The long link between a robot's shoulder and elbow needs its middle piece.

- At each end sits an aluminium fitting with a round spigot, 98.85 mm across and 50 mm long, that enters this part. Behind it is a shoulder, 106 mm across, which should run on flush. The two shoulders stand 414 mm apart.
- The fittings may be drilled together with this part. Once joined they must never turn, as the shoulder's and elbow's axes have to stay parallel.
- Worst load: 667 N·m, either bending the link in any direction or twisting it.
- Stiffness: under a mean bending moment of 107 N·m one end may tilt by 0.0005 rad against the other.
- Wires run inside. Dust and splashes outside.
- Every gram counts, because the shoulder lifts it.
- 1,500 a year.

A round tube resists bending and twisting alike for little weight, and aluminium 6063-T6 is extruded to 106 × 4 mm as it stands. It weighs about 1.4 kg. The tilt is 107,000 × 414 / (69,000 × 1.67 million mm⁴) = 0.0004 rad.

An extruded bore isn't true enough for bonding. Both ends are therefore bored to 99 mm, 51 mm deep, which leaves 0.15 mm of play for the adhesive and takes only 0.5 mm off the wall. At that thinner section 667 N·m gives 24 MPa. Twisting loads the bond with 667,000 / (49.5 × π × 99 × 50) = 0.9 MPa.

Two 6 mm cross pins at each end set the angle and back up the bond, which carries the load. Their holes, 16 and 34 mm from the end, are reamed through tube and fitting together. They lie in line with the shoulder's axis, where bending about that axis leaves the wall unstressed. Sideways bending raises the stress at a hole's edge to about 3 × 24 = 72 MPa, which 6063-T6 bears. The outside is painted.

The part in build123d (millimetres):

```python
"""Upper arm tube."""

import math
from types import SimpleNamespace
from build123d import *

UPPER_ARM = 647  # J2 to J3
MODULES = {
    "size": (14, 17, 25, 32),
    "family": ("small", "small", "large", "large"),
    "barrel": (77, 90, 120, 154),  # housing's diameter
    "neck": (73, 86, 114, 146),  # port's diameter
    "front": (46.5, 57, 66, 87),  # port's axis to the housing's front rim
    "port": (46.5, 55, 71, 97),  # joint's axis to the port's rim
    "rim": (29, 34, 47, 59),  # port's axis to the middle of the slanted rim
    "top": (58, 61, 73, 95),  # port's axis to the cap's top
    "blend": (4, 5.5, 5.5, 10),  # fillet between barrel and port
    "swoosh": (20, 22, 24, 30),  # front rim to the crest of the wavy step
    "wall": (3, 3.5, 4, 4.5),
    "gap": (9.5, 10, 11, 13),  # seam between two housings
    "recess": (5, 5, 6, 8),  # depth of the port's centring recess
    "groove": (4, 4, 5, 6),  # spanner gap behind the flange's plate
    "groove_d": (53, 66, 89, 117),
    "screw": (3, 3, 4, 5),  # thread of coupling, reducer and carrier screws
    "coupling_pcd": (61, 74, 99, 128),
    "coupling_n": (10, 10, 12, 12),
    "coupling_length": (12, 12, 16, 20),
    "port_ring": (22, 26, 36, 44),  # inside of the port's central ring
    "cap_wall": (2.5, 2.5, 3, 3),
    "cap_edge": (4, 5, 6, 8),
    "bead": (4, 4, 5, 7),  # height of the bead round the cap
    "post_pcd": (61, 72, 100, 132),  # cap standoffs and carrier screws
    "post": (30, 30, 35, 50),  # length of the cap standoffs
    "reducer_d": (70, 80, 110, 142),  # hat-type strain wave unit
    "reducer_length": (23.5, 26.5, 34, 42),
    "reducer_pcd": (64, 74, 102, 132),
    "reducer_n": (8, 12, 12, 12),
    "reducer_screw": (25, 30, 35, 45),
    "spline_d": (50, 60, 85, 110),  # circular spline
    "spline_width": (6, 6.5, 10, 14),
    "spline_pcd": (44, 54, 77, 100),
    "spline_n": (8, 16, 16, 16),
    "spline_screw": (20, 20, 25, 35),
    "brim": (2.5, 3, 3.5, 4),  # flexspline's flange
    "plate": (3.5, 5, 5, 8),  # bearing plate
    "stator_d": (50, 60, 85, 115),  # frameless motor
    "stator_bore": (35, 43, 63, 87),
    "stator_rim": (1.6, 1.8, 2.2, 2.8),
    "stack": (14, 10, 23, 25),
    "stack_end": (-1.5, 1, 1, 9),
    "winding": (4, 4.5, 5.5, 6.5),
    "rotor_bore": (26, 33, 51, 72),
    "slots": (18, 18, 18, 24),
    "poles": (20, 20, 20, 28),
    "throat": (48, 57, 82, 111),  # bore behind the stator, which centres the carrier
    "motor_torque": (0.42, 0.5, 2.4, 4.3),  # N m
    "motor_amps": (3.5, 4.2, 15, 27),  # wound for a back EMF of 38, 38, 42 and 42 V at full speed
    "motor_wire": ("AWG22", "AWG22", "AWG14", "AWG10"),
    "motor_grams": ((113, 49), (140, 54), (464, 191), (921, 367)),
    "reducer_grams": (410, 570, 1310, 2940),
    "flange_ring": (37, 46, 67, 86),  # bores of the O-rings that shut the grease room
    "plate_ring": (57, 67, 93, 121),
    "drive": ("Small", "Small", "Large", "Heavy"),  # board, grommet and wire bush
    "wire_hole": (3.2, 3.2, 4.2, 6.8),  # of bush and grommet, which grip the four wires
    "brake_strip": (0.2, 0.25, None, None),  # of the pin brake's spring
    "brake_force": (33, 65, None, None),  # N: the star slips at 28 and 55 N m of the joint, between rated and peak
    "brake_d": (None, None, 78, 98),  # spring-applied disc brake
    "brake_torque": (None, None, (2.6, 3.1), (5.5, 6.6)),  # N m, least and most: twice the loaded arm's weight, and under the reducer's 369 and 841 N m of shock
    "brake_grams": (None, None, 270, 520),
    "rated": (14, 35, 140, 281),  # N m: the lesser of the reducer's average limit and motor x ratio x 0.7
    "peak": (36, 70, 204, 433),
    "speed": (180, 180, 150, 150),
}
BEARINGS = {"6700": (10, 15, 4, 11.4, 2), "6703": (17, 23, 4, 18.8, 4), "6803": (17, 26, 5, 19.9, 8), "6805": (25, 37, 7, 28.8, 22)}
FAMILIES = {
    "bearing": ("6803", "6805"),  # of the rotor shaft
    "tube_bearing": ("6700", "6703"),  # of the cable tube, beside the output encoder
    "seal_d": (23, 32),
    "seal_width": (3, 4),
    "brake_length": (9.6, 12.2),  # rotor seat to the rear bearing
    "carrier": (8, 10),  # thickness
    "carrier_screw": (10, 16),
    "tube_d": (11, 18),
    "tube_bore": (7, 14),
    "hub_d": (34, 42),
    "hub_boss": (16, 24),
    "hub_pcd": (26, 34),
    "hub_sink": (0.3, 0),  # the small hub lies opposite a port's central ring: it stands back, so that the coupling seats on the flange alone
    "encoder_d": (26, 38),
    "reader_radius": (18, 25),  # reader's screws
    "board_d": (66, 104),
    "board_hole": (10, 14),
    "board_pcd": (50, 84),
    "terminal_x": ((17, -22), (22, -38)),  # 48 V terminals toward the port and toward the cable tube
    "bus_at": (((24, 9.5), (-22, 8.5)), ((37, 11), (-22, 12))),
    "brake_at": ((18.5, 15.5), (33, 24)),
    "encoder_at": ((-14, 23), (-28, 23)),
    "motor_y": (-8.5, -16.8),
    "sensor_at": ((13.3, -17), (17, -40)),  # socket of the winding's thermistor
    "way": (11, 18),  # width of the wire ways
    "rib": (3.2, 4),
}
STAR = 2
WASHER = 1
BACKING = 0.5
BRAKE_HEIGHT = 2
BRAKE_POCKET = 3.5
RING_LIP = 1.7
PRESS = 0.01  # of the journals in their bearings, and of the shaft in the wave generator
LEAD = 0.5  # lead-in chamfer
PILOT = 2  # depth of the circular spline in the flange
SNAP = 1.2
SNAP_LAND, SEAL_WEB = 1.3, 2  # of the bearing plate: behind its ring, and between bearing and seal
ENCODER_RING, ENCODER_CLEAR, ENCODER_GAP = 3, 0.5, 0.5
BOARD, BOARD_POST = 1.6, 18
TRIPOD = 6.35  # 1/4-20 UNC
PITCH = {2: 0.4, 2.5: 0.45, 3: 0.5, 4: 0.7, 5: 0.8, 6: 1, TRIPOD: 1.27, 8: 1.25, 10: 1.5, 16: 2, 20: 1}
WASHERS = {3: (3.2, 7, 0.5), 4: (4.3, 9, 0.8), 5: (5.3, 10, 1), 6: (6.4, 12, 1.6), 10: (10.5, 20, 2)}  # ISO 7089: bore, outside, thickness


def module_sizes(column):
    """One column of the tables, and the levels along z that follow from it."""
    s = SimpleNamespace(**{k: v[column] for k, v in MODULES.items()}, **{k: v[column // 2] for k, v in FAMILIES.items()})
    s.journal, s.bearing_d, s.bearing_width = BEARINGS[s.bearing][:3]
    s.tube_seat, s.bridge_bore, s.bridge = BEARINGS[s.tube_bearing][:3]
    s.cam_seat, s.tip_d, s.tip_seal_d, s.shaft_bore = s.journal - 1, s.tube_d + 4, s.tube_d + 10, s.tube_d + 1
    s.spigot_d = s.neck - 4
    s.lip_d = s.spigot_d + 0.8
    s.notch = WASHERS[s.screw][1] + 0.5
    s.flange_plate = s.recess + 1
    s.band = s.groove + 2
    s.seat = s.port - s.recess
    s.twist = 120 / s.coupling_n
    s.lock_angle = -100 / s.coupling_n
    s.lock = 2.5 if s.family == "small" else 3
    s.tapped = s.coupling_length - s.flange_plate + 4 * PITCH[s.screw]
    s.pitch_d = round(s.size * 2.54, 1)
    s.room_d = s.barrel - 2 * s.wall
    s.face_z = -(s.front + s.gap + s.recess)
    s.hub_face_z = s.face_z + s.hub_sink
    s.collar_z = -s.front - 0.5
    s.lip_z = s.collar_z - RING_LIP
    s.spline_z = s.collar_z - PILOT
    s.tip_z = s.spline_z - s.seal_width + 0.5
    s.race_z = s.spline_z + s.spline_width + 1
    s.plate_z = s.spline_z + s.reducer_length
    s.shoulder_z = s.plate_z + s.plate
    s.bearing_end = s.shoulder_z - SNAP_LAND - SNAP
    s.bearing_z = s.bearing_end - s.bearing_width
    s.seal_z = s.bearing_z - SEAL_WEB - s.seal_width
    s.cam_z = s.spline_z + 1
    s.set_screw_z = s.cam_z + s.spline_width + 3
    s.cam_end = s.set_screw_z + 3
    s.stack_z = s.stack_end - s.stack
    s.brake_z = s.stack_end + s.winding + 0.5
    s.clip_z = s.brake_z + 2 * WASHER + STAR + BRAKE_HEIGHT + BACKING
    s.carrier_z = s.brake_z + s.brake_length
    s.magnet_z = s.carrier_z + BRAKE_POCKET
    s.deck_z = s.carrier_z + s.carrier
    s.shaft_end = s.deck_z + 1 + ENCODER_RING
    s.reader_z = s.shaft_end + ENCODER_GAP
    s.ground_d = s.journal + PRESS
    s.ring_z = s.reader_z + BOARD + ENCODER_GAP
    s.bridge_z = s.ring_z + ENCODER_RING + ENCODER_CLEAR
    s.tube_end = s.bridge_z + s.bridge
    s.board_z = s.deck_z + BOARD_POST
    s.post_z = s.deck_z + s.post
    s.spline_head_z = s.face_z + s.screw + 1
    s.carrier_head_z = s.deck_z - s.screw - 0.5
    s.reducer_tapped = s.race_z + s.reducer_screw - s.shoulder_z + 4 * PITCH[s.screw]
    s.carrier_tapped = s.carrier_z + s.carrier_screw - s.carrier_head_z + 4 * PITCH[s.screw]
    s.sleeve_r = s.stator_d / 2 + s.wall
    return s


S14, S17, S25, S32 = (module_sizes(column) for column in range(4))
UPPER_TUBE, UPPER_WALL = 106, 4
FORE_TUBE = 78
TUBE_LAPS = {UPPER_TUBE: 50, FORE_TUBE: 40}  # bonded length
TUBE_SKIM = 1
TUBE_PINS = {UPPER_TUBE: 6, FORE_TUBE: 5}
PIN_PRESS = 0.02
PIN_ANGLES, PIN_SPACING = {UPPER_TUBE: 0, FORE_TUBE: 180}, 18  # on the side of the elbow's cap
SHOULDER_FLARE = (8, 20)
ELBOW_FLARE = (8, 14)


def polar(radius, angle):
    return radius * math.cos(math.radians(angle)), radius * math.sin(math.radians(angle))


def corners(profile):
    """(radius, z) points of a closed profile given as (diameter, z) or (diameter, z, chamfer)."""
    plain, points = [Vector(p[0] / 2, p[1]) for p in profile], []
    for k, p in enumerate(plain):
        if len(profile[k]) > 2:
            points += [p + (q - p).normalized() * profile[k][2] for q in (plain[k - 1], plain[(k + 1) % len(plain)])]
        else:
            points.append(p)
    return [(p.X, p.Y) for p in points]


def half_section(profile):
    with BuildSketch(Plane.XZ) as section:
        with BuildLine():
            Polyline(corners(profile), close=True)
        make_face()
    return section.sketch


def circles(plane, points, d):
    with BuildSketch(plane) as sketch:
        with Locations(points):
            Circle(d / 2)
    return sketch.sketch


def drill(plane, points, d, depth):
    """Holes from a plane, along its normal or, with a negative depth, against it."""
    extrude(circles(plane, points, d), depth, mode=Mode.SUBTRACT)


def radial(radius, angle, z):
    """Plane on a round face, its normal pointing outward."""
    return Plane((*polar(radius, angle), z), x_dir=(0, 0, 1), z_dir=(*polar(1, angle), 0))


def tube_start(s, flare):
    """From a tube flange's face to the end of its tube."""
    return s.recess + s.band + sum(flare)


def pin_planes(tube, z):
    """Where the two cross pins of a lap enter, either side of its middle; they lie parallel to the joints at the link's ends."""
    return [radial(tube / 2, PIN_ANGLES[tube], z + side * PIN_SPACING / 2) for side in (-1, 1)]


def drill_pins(tube, z):
    for plane in pin_planes(tube, z):
        drill(plane, [(0, 0)], TUBE_PINS[tube] - PIN_PRESS, -tube / 4)


UPPER_TUBE_LENGTH = UPPER_ARM - S32.seat - S25.seat - tube_start(S32, SHOULDER_FLARE) - tube_start(S25, ELBOW_FLARE)


def link_tube_profile(tube, wall, length):
    """Extruded tube, bored true at both ends."""
    raw, deep = tube - 2 * wall, TUBE_LAPS[tube] + 1
    bored = raw + TUBE_SKIM
    return [(bored, 0, LEAD), (tube, 0), (tube, length), (bored, length, LEAD), (bored, length - deep), (raw, length - deep), (raw, deep), (bored, deep)]


def pin_levels(tube, length):
    return TUBE_LAPS[tube] / 2, length - TUBE_LAPS[tube] / 2


tube = UPPER_TUBE
wall = UPPER_WALL
length = UPPER_TUBE_LENGTH

with BuildPart() as link:
    revolve(half_section(link_tube_profile(tube, wall, length)), Axis.Z)
    for z in pin_levels(tube, length):
        drill_pins(tube, z)

result = link.part
```
